- Upper deck of a robot scrubber, between its tanks and a hinged lid; its front brow houses cameras. Datum: floor under the axle's middle; x left, y rearward, z up, in mm.
- Lid foot: an ellipse 458 × 522, sloping 18°, its nose at y −308, z 840.
- Filler neck below: mouth 116 wide at y −185, z 835. Spilt water must run in.
- Tank hatch: neck 130 wide with round ends centred at x ±95, y 4, top at z 895. Rinsing water must run into the tank, not onto the electrics. A loose cover, 131 wide, lies over it. At work this tank is under suction, up to 16 kPa.
- M6 seats: x ±120, y −135, z 812; x ±130, y 105, z 862.
- It also holds the silver shells' lugs at x ±165, y −185, z 835 and x ±212, y −35, z 903.
- Through its rear pass the lid's two hinge ears, 6 thick at x ±75, which fall forward at 58° from the hinge's axis at y 180, z 1020; a 15 mm gas spring at x 91.5, from y 86, z 880 to y 139, z 1000; and the lid's cables at x −40, y 154.
- Cameras look forward at z 747 (a small lens) and z 760–789 (70 to 90 wide).
- 3,000 a year.

Water decides this shape. Over the filler neck the deck sinks into a funnel, whose 100 mm spout hangs 10 mm inside the tank's mouth with 5 mm of air all round. Over the hatch it forms a well, 134 mm wide, with a 106 mm opening in its floor. The floor lies 5.5 mm above the neck, and squeezes an 8 mm foam ring there, so rinsing water that falls into the well can only go into the tank. What lands on the deck ahead of it misses this tank, as the deck falls away from the well: it runs into the funnel, or past it to the nose. So the rinsing hose must be held inside the well. The cover rests in the same well. Suction presses it down there with about 530 N (16 kPa on 0.033 m²); the floor's 14 mm ledge bends at some 4 MPa under that, a tenth of what ABS bears.

Water spilt beside the funnel's 144 mm dish runs to the nose, as the deck slopes that way. Without a way out, about 40 ml would gather there and then spill over the front lip at z 847, onto the camera windows, because the dish's front edge stands 4 mm higher than that lip. So a groove 60 mm wide, with 3 mm of wall under it, leads through this edge to the dish's floor at z 840. What rises above that level at the nose runs in, 7 mm below the lip.

One miss remains: the nose lies at z 833, so about 7 ml stays there and must be wiped up. Dish and groove can't go lower, as they pass over the tank's neck at z 835, with 2 mm of air and 3 mm of wall. The nose would run dry only if the neck were at least 8 mm lower, which puts the groove at z 832. The lead engineer must choose between the wiping and a change of the tank.

The 2 mm of air is also thin. The neck stands 391 mm above the tank's seat, and a hollow polyethylene moulding can vary by 1%, here 4 mm. A neck more than 2 mm too high would press up on the dish, so the tank's drawing must hold it to z 837 at most.

The lid sits in a hollow with a 3 mm gap round it. Eight screw wells reach down: four to the frame, four to the shells' lugs, where the lid hides the screws.

One ABS moulding, 2.8 to 3.5 mm thick, does all this without joints that could leak. The tool opens upward, and funnel, groove, wells and hinge openings have draft that way. Only the two camera windows look forward; one slide forms both.

CAD program (build123d, mm):

```python
"""Collar. The dark rim round the lid, with the camera brow and the deck over the tanks."""

import math
from functools import cache
from build123d import *

SIDES = (1, -1)  # left, right
FAR = 1200  # beyond every piece
CLEAR = {3: 3.4, 4: 4.5, 5: 5.5, 6: 6.6, 8: 9}  # clearance holes, ISO 273 medium
CUT = Mode.SUBTRACT
X, Y, Z = Vector(1, 0, 0), Vector(0, 1, 0), Vector(0, 0, 1)
CLEAN_TOP, DIRTY_TOP = 800, 850
PAD_SQUEEZED = 9
HOLD_T = 3
HOLD_LOW, HOLD_HIGH = (top + PAD_SQUEEZED + HOLD_T for top in (CLEAN_TOP, DIRTY_TOP))  # the frame's seats for the M6 screws
WAIST_Y = -65  # the widest line
BODY = [(150, 308, -417, 277), (325, 305, -408, 271), (500, 297, -393, 261), (675, 281, -371, 246), (850, 259, -341, 226), (1025, 231, -304, 202)]
FULL = (2.27, 2.15)  # how full the front and the rear of a section are; 2 is an ellipse
WALL = 3.5
RIM = Plane(Location((0, -312, 847), (18, 0, 0)))  # top of the collar, from the lid's nose
RIM_H = 9
BROW = [(76, 735, 50), (118, 838, 60), (190, 900)]  # x, z of the brow's left edge
LEDGE = [(0, -316, 845, 52), (50, -310, 847, 50), (100, -291, 854, 33), (150, -255, 869, 0), (200, -208, 890, -14)]  # x, y, z, fall in degrees
BROW_WINDOW = [(45, 760, 8), (35, 789, 8)]
COLOUR_CAMERA_Z = 747
TOP_LUG, WING_LUG, LUG_T, CLIP_T = (165, -185, 832), (212, -35, 900), 2.65, 0.6  # the silver shells hang under the collar
LID_FOOT, LID_FOOT_SIZE = Plane(Location((0, -308, 840), (18, 0, 0))), (229, 261)  # from the nose: half width, half length
LID_GAP = 3
WELL_DEPTH = 12
HINGE_Z = 1020
CLEAN_NECK, DIRTY_NECK, HATCH_X = (-185, 148, 835), (4, 130, 895), 95  # y, width, top; the second is a hatch with round ends at this x
FUNNEL_Z, FUNNEL_D = 840, 100  # the collar leads what is spilt into the filler neck; its dish clears the neck by 2
GROOVE = [(y, 30, FUNNEL_Z + 0.1) for y in (-300, -245)]  # y, half width, floor: from the nose of the lid's hollow into the funnel's dish
HATCH_SQUEEZED = 5.5
HATCH_Z, HATCH_WELL, HATCH_MOUTH = DIRTY_NECK[2] + HATCH_SQUEEZED + 3, 134, 106  # the well's floor, its width and that of its opening
COLLAR_SCREWS = [(120, -135, HOLD_LOW), (130, 105, HOLD_HIGH), *((x, y, z + LUG_T + CLIP_T) for x, y, z in (TOP_LUG, WING_LUG))]


def facing(y):
    """The sketch plane (x, z) at y; it looks forward."""
    return Plane.XZ.offset(-y)


def level(z):
    return Plane.XY.offset(z)


def at(point, way=Z):
    """The place of a piece whose own z axis points that way."""
    way = Vector(way).normalized()
    return Location(Plane(point, x_dir=Y.cross(way).cross(way) * -1 if abs(way.X) > 0.9 else X - way * way.X, z_dir=way))


def both(points):
    """Points on the left, with their twins on the right."""
    return [(side * p[0], *p[1:]) for p in points for side in SIDES]


def whole(half):
    """A symmetric outline from its left half."""
    return [*half, *((-p[0], *p[1:]) for p in reversed(half) if p[0])]


def outline(corners, radius=0):
    """A flat face through corners (u, v) or (u, v, radius)."""
    with BuildSketch() as sketch:
        turn = sum(a[0] * b[1] - a[1] * b[0] for a, b in zip(corners, [*corners[1:], corners[0]]))
        Polygon(*[c[:2] for c in corners][::1 if turn > 0 else -1], align=None)
        for u, v, r, *_ in ((*c, radius) for c in corners):
            if r:
                fillet(sketch.vertices().sort_by_distance((u, v, 0))[0], r)
    return sketch.face()


def oblong(u0, u1, v0, v1, radius=0):
    return outline([(u0, v0), (u1, v0), (u1, v1), (u0, v1)], radius)


def stadium(reach, d):
    """A slot along u whose round ends have their centres so far from the middle."""
    with BuildSketch() as sketch:
        SlotCenterToCenter(2 * reach, d)
    return sketch.face()


def prism(plane, face, depth):
    return Solid.extrude(plane * face, plane.z_dir * depth)


def rod(start, way, length, d, d_end=None):
    """A cylinder, or a cone, from a point along a way."""
    plane = Plane(at(start, way))
    return Solid.make_cone(d / 2, d_end / 2, length, plane) if d_end else Solid.make_cylinder(d / 2, length, plane)


def drafted(start, way, length, d, degrees):
    return rod(start, way, length, d, d + 2 * length * math.tan(math.radians(degrees)))


def blend(*faces, ruled=True):
    return Solid.make_loft([f.outer_wire() for f in faces], ruled)


def holes(points, way, d, reach=13):
    """Holes through the wall at each point."""
    add([rod(Vector(p) - Vector(way) * reach, way, 2 * reach, d) for p in points], mode=CUT)


def turned(profile):
    """A solid of revolution about z through (radius, z)."""
    return Solid.revolve(Plane.XZ * outline(profile), 360, Axis.Z)


def girth(z, half, front, rear, inset=0, full=FULL, back=False):
    """A level section of the body. For pieces at the back the curve starts at the nose."""
    points = []
    for k in range(12 * back, 12 * back + 24):
        s, c = math.sin(k * math.pi / 12), math.cos(k * math.pi / 12)
        n = full[c > 0]
        r = (abs(s) ** n + abs(c) ** n) ** (-1 / n)
        points.append(Vector(-(half - inset) * r * s, WAIST_Y + ((rear - WAIST_Y if c > 0 else WAIST_Y - front) - inset) * r * c, z))
    return Wire([Edge.make_spline(points, periodic=True, parameters=list(range(25)))])


@cache
def body(inset=0, back=False):
    return Solid.make_loft([girth(*row, inset, back=back) for row in BODY])


def over_rim(height):
    """All that lies above the collar's top, moved by height."""
    return prism(RIM.offset(height), oblong(-500, 500, -300, 800), 500)


def brow_zone(grow=0):
    """The brow seen from the front; its edge has draft."""
    edge = lambda g: outline(whole([(x + 0.8 * g, z - 0.8 * g, *r) for x, z, *r in BROW]))
    return blend(facing(-400) * edge(grow + 2), facing(-200) * edge(grow - 2))


def wells(points, way, length=130):
    """Screw wells whose floors bear at the points."""
    return [drafted(p, way, length, 20, 1.5) for p in points]


def bore_wells(points, way, length=140, screw=6):
    add([drafted(Vector(p) + way * 3, way, length, 14.5, 1.5) for p in points], mode=CUT)
    holes(points, way, CLEAR[screw], 4)


def window(plane, shape, depth, draft=1.5):
    """A cutter that widens outward from its plane; shape gives the outline, grown by so much."""
    return blend(plane * shape(0), plane.offset(depth) * shape(abs(depth) * math.tan(math.radians(draft))))


def trapezoid(corners):
    (x0, z0, r0), (x1, z1, r1) = corners
    return lambda g: outline(whole([(x0 + g, z0 - g, r0 + g), (x1 + g, z1 + g, r1 + g)]))


def oval(plane, size, grow=0):
    return plane * Pos(0, size[1]) * Face(Wire([Edge.make_ellipse(size[0] + grow, size[1] + grow)]))


def lid_well(grow, depth):
    """The hollow in the collar that the lid sits in."""
    drop = (depth - 6.5) / RIM.z_dir.Z
    return blend(Pos(0, 0, -drop) * oval(LID_FOOT, LID_FOOT_SIZE, LID_GAP + grow), Pos(0, 0, 30) * oval(LID_FOOT, LID_FOOT_SIZE, LID_GAP + grow + 1.5))


def ledge(depth=0):
    """What the sloping ledge over the brow takes off the body."""
    faces = []
    for x, y, z, fall in whole(LEDGE[::-1]):
        down = Vector(-math.cos(math.radians(fall)), -math.sin(math.radians(fall)))
        top = Vector(y, z) + Vector(-down.Y, down.X) * depth
        a, b = top - down * 25, top + down * 110
        faces.append(Wire.make_polygon([(x, a.X, a.Y), (x, b.X, b.Y), (x, b.X, 950), (x, a.X, 950)]))
    return Solid.make_loft(faces)


def brow_windows():
    return [window(facing(-335), trapezoid(BROW_WINDOW), 90), drafted((0, -335, COLOUR_CAMERA_Z), -Y, 90, 9, 1)]


def funnel(wall=0):
    """The well over the filler neck, whose spout hangs free in the mouth."""
    (y, d, top), r, floor = CLEAN_NECK, FUNNEL_D / 2 + wall, FUNNEL_Z - wall
    low, rim = top - 13 + wall, d / 2 - 2 + wall
    return Pos(0, y) * turned([(0, low), (r - 0.5, low), (r, floor), (rim, floor), (rim + 2, floor + 100), (0, floor + 100)])


def groove(wall=0):
    """It leads what gathers at the hollow's nose into the funnel."""
    return blend(*(facing(y) * outline(whole([(half + wall, z - wall), (half + wall + 1, z + 40)])) for y, half, z in GROOVE))


def hatch_well(wall=0):
    return window(level(HATCH_Z - wall), lambda g: Pos(0, DIRTY_NECK[0]) * stadium(HATCH_X, HATCH_WELL + 2 * (wall + g)), 100, 1)


windows = True

screws = both(COLLAR_SCREWS)
with BuildPart() as room:
    add(body(WALL))
    for cutter in (over_rim(-3), ledge(3), lid_well(3, WELL_DEPTH + 3), wells(screws, Z), funnel(3), groove(3), hatch_well(3)):
        add(cutter, mode=CUT)
with BuildPart() as shells:  # where the shells stand instead
    add(prism(RIM.offset(-RIM_H), oblong(-500, 500, -600, 800), -FAR))
    add(brow_zone(), mode=CUT)
    add(Solid.extrude(Pos(0, 0, 30) * oval(LID_FOOT, LID_FOOT_SIZE, LID_GAP + 6), Z * -200), mode=CUT)
with BuildPart() as collar:
    add(body())
    add(over_rim(0), mode=CUT)
    fillet(collar.faces().sort_by(Axis.Z)[-1].edges(), 5)
    for cutter in (ledge(), lid_well(0, WELL_DEPTH), room.part, shells.part):
        add(cutter, mode=CUT)
    bore_wells(screws, Z)
    add([funnel(), hatch_well()], mode=CUT)
    add(groove(), mode=CUT)
    add(window(level(HATCH_Z - 4), lambda g: Pos(0, DIRTY_NECK[0]) * stadium(HATCH_X, HATCH_MOUTH + 2 * g), 5, 1), mode=CUT)
    for x0, x1, y0, y1 in ((-85, -70, 118, 182), (-64, -22, 146, 174)):  # right hinge ear, lid cables
        add(window(level(950), lambda g: oblong(x0 - g, x1 + g, y0 - g, y1 + g - 1, 3), 62, 0.6), mode=CUT)
    stay = lambda g: outline([(70 - g, 114 - g), (81 - g, 98 - g), (102 + g, 98 - g), (102 + g, 160 + g), (85 + g, 168 + g), (85 + g, 181 + g), (70 - g, 181 + g)], 3)
    add(window(level(950), stay, 62, 0.6), mode=CUT)  # left hinge ear and gas spring
    for side in SIDES:
        add(window(level(HINGE_Z - 16.5), lambda g: oblong(side * (71 - g), side * (84 + g), 172, 200), 10, 1), mode=CUT)
    if windows:
        add(brow_windows(), mode=CUT)

result = collar.part
```
